- Top skin of a hinged lid over a hospital waste box. A frame of 20 mm aluminium tubes under it gives stiffness, presses the seal and takes the gas springs.
- Datum: the cart's centreline, and y forward from the operator's face.
- Box walls, inner faces: x 328, y 204 and y 1258; the front corner is R43 inside. At the rear corner a 2 mm flange of the rear wall lies inside the side wall, up to the top edge: its face is at x 326 as far as y 224. The lid lies level with their top edges.
- Hinge pin: along y at x −243. A fixed strip lies on its other side. The leaf takes seven 4 mm rivets at x −228, spaced 168 about y 731.
- Cam lock at (234, 731): 19 mm body with flats 16 mm apart.
- Recessed pull at (234, 620): cut-out 32 × 100.
- It is opened many times a day, lifted to 85°, and hosed. 200 a year.

With a frame below, the skin only has to close the top and carry lock, pull and hinge. A flat 2 mm 5052 sheet does that. It weighs 0.563 × 1.048 × 0.002 m³ × 2,680 = 3.2 kg before cut-outs, which keeps the lid easy to lift. It is laser-cut in one pass and powder coated once the tubes are welded on.

The outline stays 3 mm inside the box walls, so the lid closes freely with normal weld scatter. At the rear right corner the rear wall's flange stands at x 326, where a straight edge at x 325 would leave only 1 mm, and the lid might bind. So this edge is cut back by 2 mm, to x 323, from the rear edge to y 227, which keeps the 3 mm there too. From there it slants out to x 325 at y 229, so that the step has no sharp corner to catch a glove. The lid's front right corner is R40, which keeps the 3 mm gap round the wall's R43. On the hinge side it stops 5 mm from the pin, clear of the knuckle.

The lock's hole is 19.2 mm with flats 16.2 apart, so the body cannot turn with the key. The pull lies beside the lock, near the free edge and 477 mm from the hinge, where the hand needs least force.

The model, in build123d:

```python
"""Lid."""

from build123d import *

X, Y, Z = Vector(1, 0, 0), Vector(0, 1, 0), Vector(0, 0, 1)
RIVET_HOLE = 4.3
WIDTH, LENGTH, CORNER = 660, 1260, 45
HALF = WIDTH / 2
SKIN = 2  # thickness of the aluminium sheet
CONSOLE_DEPTH, SEAM = 200, 2
BOX_REAR = CONSOLE_DEPTH + SEAM
BULKHEAD_FLANGE = 22  # the rear wall's flange, one thickness inside the side wall
OPENING_YS = (267, 1195)
LID_GAP = 3
BOX_Y = sum(OPENING_YS) / 2
HINGE_X = -243
HINGE_HOLE_X = 15
HINGE_GAP = 5
HINGE_RIVET_YS = [BOX_Y + 168 * k for k in range(-3, 4)]
LOCK_HOLE = (19.2, 16.2)
LID_LOCK_X = 234
PULL_CUT = (32, 100)
LID_PULL_AT = (LID_LOCK_X, 620)
UP = (Align.CENTER, Align.CENTER, Align.MIN)


def at(x=0.0, y=0.0, z=0.0, up=Z, right=None):
    """A place whose own z points along up."""
    return Location(Plane(origin=(x, y, z), z_dir=up, x_dir=right or (Y if abs(Vector(up).X) > 0.9 else X)))


def rods(places, d, length, way=Z, mode=Mode.ADD):
    """Round bars that start at these places and run along way."""
    with Locations(*[at(*place, up=way) for place in places]):
        Cylinder(d / 2, length, align=UP, mode=mode)


def holes(places, d, depth, way=Z):
    rods(places, d, depth, way, Mode.SUBTRACT)


def pad(place, size, radius, depth, mode=Mode.ADD):
    """A rounded rectangle at a place, drawn out along that place's z."""
    with BuildSketch(Plane(place)) as outline:
        RectangleRounded(size[0], size[1], radius)
    extrude(outline.sketch, amount=depth, mode=mode)


def outlined(plane, corners, depth, mode=Mode.ADD):
    """An outline of (u, v) or (u, v, radius) corners, drawn out along the plane's normal."""
    extrude(outline_of(plane, corners), amount=depth, dir=plane.z_dir, mode=mode)


def outline_of(plane, corners):
    with BuildSketch(plane) as outline:
        Polygon(*[c[:2] for c in corners], align=None)
        for u, v, radius in (c for c in corners if len(c) == 3):
            fillet(outline.vertices().sort_by_distance((u, v, 0))[0], radius)
    return outline.sketch


def lock_hole(place):
    """The cam lock's round hole with two flats."""
    with BuildSketch(Plane(place)) as outline:
        Circle(LOCK_HOLE[0] / 2)
        Rectangle(2 * LOCK_HOLE[0], LOCK_HOLE[1], mode=Mode.INTERSECT)
    extrude(outline.sketch, amount=-SKIN, mode=Mode.SUBTRACT)


TOP_HALF, TOP_REAR, TOP_FRONT, TOP_CORNER = HALF - SKIN - LID_GAP, BOX_REAR + SKIN + LID_GAP, LENGTH - SKIN - LID_GAP, CORNER - SKIN - LID_GAP

left = HINGE_X + HINGE_GAP
relief_x, relief_y = TOP_HALF - SKIN, BOX_REAR + BULKHEAD_FLANGE + LID_GAP  # the right edge is cut back beside that flange
with BuildPart() as lid:
    outlined(Plane.XY, [(left, TOP_REAR, 2), (relief_x, TOP_REAR, 6), (relief_x, relief_y), (TOP_HALF, relief_y + SKIN), (TOP_HALF, TOP_FRONT, TOP_CORNER), (left, TOP_FRONT, 2)], SKIN)
    holes([(HINGE_X + HINGE_HOLE_X, y, 0) for y in HINGE_RIVET_YS], RIVET_HOLE, SKIN)
    lock_hole(at(LID_LOCK_X, BOX_Y, SKIN))
    pad(at(*LID_PULL_AT), PULL_CUT, 3, SKIN, Mode.SUBTRACT)

result = lid.part
```
